Inside a robotic mower, a motor cup 78 mm across slides up and down with the cutter, and this drum is its upper guide; heights are above the lawn, positions from the cup's axis. The tub offers a round seat of 91.6 mm and three bosses for 3.5 mm screws at height 111, evenly spaced on a 104 mm circle with one straight to the rear; on its floor at height 100 lies the 2 mm rim of a rubber wiper, which needs clamping and whose wall is 85 mm across up to height 107, and the tub guides the cup at height 88. The cup travels 40 mm, its top edge being at 165 when lowest; it has a key to the rear, 4 mm wide and 2.8 mm proud, and a follower arm to the front, 4.4 mm wide and 2 mm right of centre, whose underside starts at 152, while a cam 52 mm across stands 73 mm ahead from height 138 up, the sideways load is 105 N, and 60,000 drums are needed a year.

The farther apart the two guides are, the less a tilted cup jams. So the drum guides only at its very top, by a 3 mm ring that ends at height 164, just under the cup's edge at its lowest. The ring's bore is 78.5 mm and takes grease; below it the wall stands clear of the cup.

Glass-filled nylon keeps this tall, thin ring stiff. The walls are 1.9 to 2.8 mm and pass the cam by 1.5 mm. At the ring, 105 N acts 51 mm above the three lugs, so the worst screw pulls with 105 × 51 / (1.5 × 52) = 69 N.

The foot ends at 101.7 and squeezes the wiper's rim by 0.3 mm. A 4.5 mm notch in the ring takes the key. A slot 7 mm wide, open at the top, starts at 150, so the follower never lands on it. The drum is injection moulded and parted at its flange, from which the outside tapers both ways.

The part in build123d (millimetres):

```python
"""Guide drum."""

import math
from build123d import *

def rect(x0, x1, y0, y1, r=0):
    """Corners of a rectangle, each with its radius."""
    return [(x0, y0, r), (x1, y0, r), (x1, y1, r), (x0, y1, r)]


def centred(x, y, length, width, r=0):
    return rect(x - length / 2, x + length / 2, y - width / 2, y + width / 2, r)


def ring_of(radius, count, start=0, centre=(0, 0)):
    """Places evenly spaced on a circle."""
    turns = [math.radians(start + 360 * k / count) for k in range(count)]
    return [(centre[0] + radius * math.cos(a), centre[1] + radius * math.sin(a)) for a in turns]


SHELL = 4
WALL = 3
DRAFT = 1
CLEAR = {2.9: 3.2, 3.5: 3.9, 4.2: 4.6}
MEDIUM = 3.5
SPINDLE = (100, 58)
KNOB_AT = (27, 60)
FLOOR_Z = 96
CUP_D = 78
DRUM_TOP_Z, DRUM_FLANGE_Z, DRUM_PCD = 164, 111, 104  # its top, which is greased, guides the cup
DRUM_SLOT_W, DRUM_SLOT_Z = 7, 150  # for the follower of the cup


def outline(points, inset=0):
    """Sketch of a polygon of (x, y, corner radius), moved inward by inset."""
    corners = [(Vector(p[0], p[1]), p[2] if len(p) > 2 else 0) for p in points]
    if sum(a.cross(b).Z for (a, _), (b, _) in zip(corners, corners[1:] + corners[:1])) < 0:
        corners.reverse()
    bends = []
    for k, (p, r) in enumerate(corners):
        come, go = (p - corners[k - 1][0]).normalized(), (corners[(k + 1) % len(corners)][0] - p).normalized()
        left = (Vector(-come.Y, come.X) + Vector(-go.Y, go.X)).normalized()
        half = math.atan2(come.cross(go).Z, come.dot(go)) / 2
        side = math.copysign(1, half)
        p, r = p + left * (inset / math.cos(half)), r and max(r - side * inset, 0.4)
        reach = r * math.tan(abs(half))
        bends.append((p - come * reach, p + left * (side * r * (1 / math.cos(half) - 1)), p + go * reach))
    edges = []
    for (start, middle, end), (following, _, _) in zip(bends, bends[1:] + bends[:1]):
        if (end - start).length > 1e-6:
            edges.append(Edge.make_three_point_arc(start, middle, end))
        if (following - end).length > 1e-6:
            edges.append(Edge.make_line(end, following))
    return Face(Wire(edges))


def taper(height, draft=DRAFT):
    return abs(height) * math.tan(math.radians(draft))


def prism(points, z0, z1, draft=DRAFT, inset=0, on=Plane.XY):
    """A drafted extrusion: the outline stands at z0 and narrows toward z1."""
    with BuildPart() as body:
        if draft:
            loft([on.offset(z0) * outline(points, inset), on.offset(z1) * outline(points, inset + taper(z1 - z0, draft))], ruled=True)
        else:
            extrude(on.offset(z0) * outline(points, inset), amount=abs(z1 - z0), dir=on.z_dir * math.copysign(1, z1 - z0))
    return body.part


def post(at, d, z0, z1, draft=0, on=Plane.XY):
    """A round post or hole: d across at z0, narrowing toward z1."""
    base = Plane(on.from_local_coords((at[0], at[1], z0)), on.x_dir, on.z_dir * math.copysign(1, z1 - z0))
    if draft:
        return Solid.make_cone(d / 2, d / 2 - taper(z1 - z0, draft), abs(z1 - z0), base)
    return Solid.make_cylinder(d / 2, abs(z1 - z0), base)


def clearances(places, screw, z0, z1, on=Plane.XY):
    return [post(p, CLEAR[screw], z0, z1, 0, on) for p in places]


def turned(profile):
    """A body of revolution about Z from (radius, z, corner radius)."""
    with BuildPart() as body:
        revolve(Plane.XZ * outline(profile), Axis.Z)
    return body.part


def join(*solids):
    add(list(solids))


def cut(*solids):
    add(list(solids), mode=Mode.SUBTRACT)


def around(solid, count, start=0):
    return [solid.rotate(Axis.Z, start + 360 * k / count) for k in range(count)]


KEY_W_CUP = 4
WIPER_T = 2

foot, r, flange = FLOOR_Z + SHELL + WIPER_T - 0.3, CUP_D / 2, DRUM_FLANGE_Z + WALL
with BuildPart() as drum:
    join(turned([(r + 4.5, foot), (r + 6.4, foot), (r + 6.7, DRUM_FLANGE_Z), (r + 8.5, DRUM_FLANGE_Z), (r + 8.4, flange), (r + 6.8, flange), (r + 6.2, DRUM_TOP_Z), (r + 0.25, DRUM_TOP_Z), (r + 0.25, DRUM_TOP_Z - WALL), (r + 3.4, DRUM_TOP_Z - WALL)]))
    join(*around(prism(rect(r + 6, 57.5, -5.5, 5.5, 4), DRUM_FLANGE_Z, flange), 3))
    cut(prism(rect(r - 1, r + 3.2, -KEY_W_CUP / 2 - 0.25, KEY_W_CUP / 2 + 0.25), DRUM_TOP_Z - WALL, DRUM_TOP_Z, 0), *clearances(ring_of(DRUM_PCD / 2, 3), MEDIUM, DRUM_FLANGE_Z, flange))
    cut(prism(centred(-r, KNOB_AT[1] - SPINDLE[1], 20, DRUM_SLOT_W), DRUM_SLOT_Z, DRUM_TOP_Z, -5 * DRAFT))

result = drum.part
```
